- Carries the two bearings in which a heavy caster swivels under a coil cart.
- Datum: swivel axis, and the underside of the beam's 20 mm floor, where the housing is bolted. Up is positive.
- The floor has a 140.6 hole and four M20 threads, 150 × 130 apart.
- Bearings 33014 (70 × 110 × 31, outer rings 25.5 wide). The outer rings' thick faces look toward each other, at 19 and 67.
- Below them sits a 90 × 110 × 10 lip seal. The kingpin's flange turns below -28, the fork plate below -45.
- The kingpin and its nut reach up to 113. A cap with four M6 screws on a 125 circle closes the top.
- Load: 45 kN upward, 120 off the axis, so 5.4 kNm of tilt.
- Greased for life, in dust.
- 80 a year.

The shape is a tube with a flange, with thick walls and a stepped bore, so I cast it in sand from ductile iron and turn it. Cutting it from solid bar would waste most of the metal.

The flange bears on the beam's underside, so the weight presses it home and the bolts only have to hold it against the tilt. It is 25 thick and ends 3 above the kingpin's flange. Its diameter of 244 leaves 12 outside the bolt holes. The M20 heads, 12.5 high, clear the fork plate by 7.5.

The barrel, 140 in diameter, passes up through the floor and ends at 117, just above the kingpin. Both seats are 109.94, a press fit for the rings, with 15 of wall round them. Between them the bore narrows to 100, and the two 5 mm shoulders back the rings against the load. The lower seat runs on to the end and takes the seal too. The cap's M6 holes lie in the middle of the wall.

CAD program (CadQuery, mm):

```python
"""Swivel housing. Z = 0 is the underside of its flange, 25 below the brief's datum."""

import cadquery as cq

ROCKER_FLOOR_Z = 335
SWIVEL_BEARING = (70, 110, 31, 31, 25.5)  # tapered roller bearing 33014
FORK_Z = 260
FORK_T = 30
KINGPIN_COLLAR = 34
SWIVEL_SPREAD = 110
FORK_SEAT = 1
SWIVEL_H, SWIVEL_D, SWIVEL_WAIST, SWIVEL_FLANGE_D, SWIVEL_FLANGE_T = 142, 140, 100, 244, 25
SWIVEL_Z, KINGPIN_Z = ROCKER_FLOOR_Z - SWIVEL_FLANGE_T, FORK_Z + FORK_T - FORK_SEAT
SWIVEL_BOLTS = (150, 130)
SWIVEL_CAP_CIRCLE = 125
CONE_Z = KINGPIN_Z + KINGPIN_COLLAR
PITCH = {3: 0.5, 4: 0.7, 5: 0.8, 6: 1, 8: 1.25, 10: 1.5, 12: 1.75, 16: 2, 20: 2.5}
CLEAR = {3: 3.4, 4: 4.5, 5: 5.5, 6: 6.6, 8: 9, 10: 11, 12: 13.5, 16: 17.5, 20: 22}
CUP_GRIP = 0.06
LEAD_IN = 1


def half_section(points):
    """The (radius, z) outline of a round piece, to be revolved about Z."""
    return cq.Workplane("XZ").polyline(points).close()


SWIVEL_SEATS = (CONE_Z + SWIVEL_BEARING[2] - SWIVEL_Z, CONE_Z + SWIVEL_SPREAD - SWIVEL_BEARING[2] - SWIVEL_Z)
SWIVEL_SEAT_D = SWIVEL_BEARING[1] - CUP_GRIP
CAP_TAP_DEPTH, CAP_DRILL_DEPTH = 13, 16

r, flange, seat, top = SWIVEL_D / 2, SWIVEL_FLANGE_D / 2, SWIVEL_SEAT_D / 2, SWIVEL_FLANGE_T
housing = half_section([
    (seat + LEAD_IN, 0), (flange - LEAD_IN, 0), (flange, LEAD_IN), (flange, top - LEAD_IN), (flange - LEAD_IN, top),
    (r, top), (r, SWIVEL_H - LEAD_IN), (r - LEAD_IN, SWIVEL_H), (seat + LEAD_IN, SWIVEL_H), (seat, SWIVEL_H - LEAD_IN),
    (seat, SWIVEL_SEATS[1]), (SWIVEL_WAIST / 2, SWIVEL_SEATS[1]), (SWIVEL_WAIST / 2, SWIVEL_SEATS[0]), (seat, SWIVEL_SEATS[0]), (seat, LEAD_IN),
]).revolve(360, (0, 0, 0), (0, 1, 0))
housing = (
    housing
    .copyWorkplane(cq.Workplane("XY", origin=(0, 0, top)))
    .rarray(*SWIVEL_BOLTS, 2, 2)
    .hole(CLEAR[20])
    .copyWorkplane(cq.Workplane("XY", origin=(0, 0, SWIVEL_H)))
    .polarArray(SWIVEL_CAP_CIRCLE / 2, 0, 360, 4)
    .cboreHole(6 - PITCH[6], 6, CAP_TAP_DEPTH, CAP_DRILL_DEPTH)
)

result = housing
```
